A finger lever changes the magnification of a small microscope by turning a lens carrier inside a round housing.

Radii are from the carrier's axis. The carrier's surface is at 17.5 mm and has a radial M4 hole with 6.6 mm of thread. The housing's wall lies between 21 and 25 mm. The lever leaves through a slot 4.2 mm wide in that wall, swings 90 degrees, and stops against the slot's ends, so its thickness there sets both lens positions. At least 12 mm must stand out for a fingertip.

Allow for a 10 N push at the tip. The examiner finds it by touch while looking through the eyepieces, and it is wiped between patients. It has to go in from outside once the housing is closed. We build 1,000 microscopes a year, with one lever each.

The simplest shape that does all this is a straight pin. It is a length of 4 mm bright brass bar, 27.5 mm long, which runs in the 4.2 mm slot with 0.2 mm of play and meets both stops with a plain round flank.

One end is threaded M4. It goes 5.5 mm into the carrier, and the thread runs on 1.5 mm further, so that it can't bind at the hole's mouth. No shoulder stops it there, so thread lock holds it at that depth and keeps it from unscrewing when it is wiped. The tip then lies at 39.5 mm, 14.5 mm outside the housing. It is rounded to 1.8 mm, as fingers meet it unseen.

The weakest place is the thread's root, 3.14 mm across. With 10 N at the tip it sees 10 x 22 / 3.04 = 72 MPa, which half-hard brass bears easily. Chrome plating gives a hard surface that wipes clean.

The part in CadQuery (millimetres):

```python
"""Lever. z = 0 is the carrier's surface, 17.5 mm from its axis, and z runs outward."""

import cadquery as cq

LEVER_D = 4
LEVER_IN = 5.5
LEVER_TOP = 22
CHAMFER = 0.4
FILLET = 1.8

# The half section of a turned piece.
result = (
    cq.Workplane("XZ")
    .moveTo(0, -LEVER_IN)
    .lineTo(LEVER_D / 2 - CHAMFER, -LEVER_IN)
    .lineTo(LEVER_D / 2, -LEVER_IN + CHAMFER)
    .lineTo(LEVER_D / 2, LEVER_TOP - FILLET)
    .tangentArcPoint((LEVER_D / 2 - FILLET, LEVER_TOP), relative=False)
    .lineTo(0, LEVER_TOP)
    .close()
    .revolve(360, (0, 0, 0), (0, 1, 0))
)
```
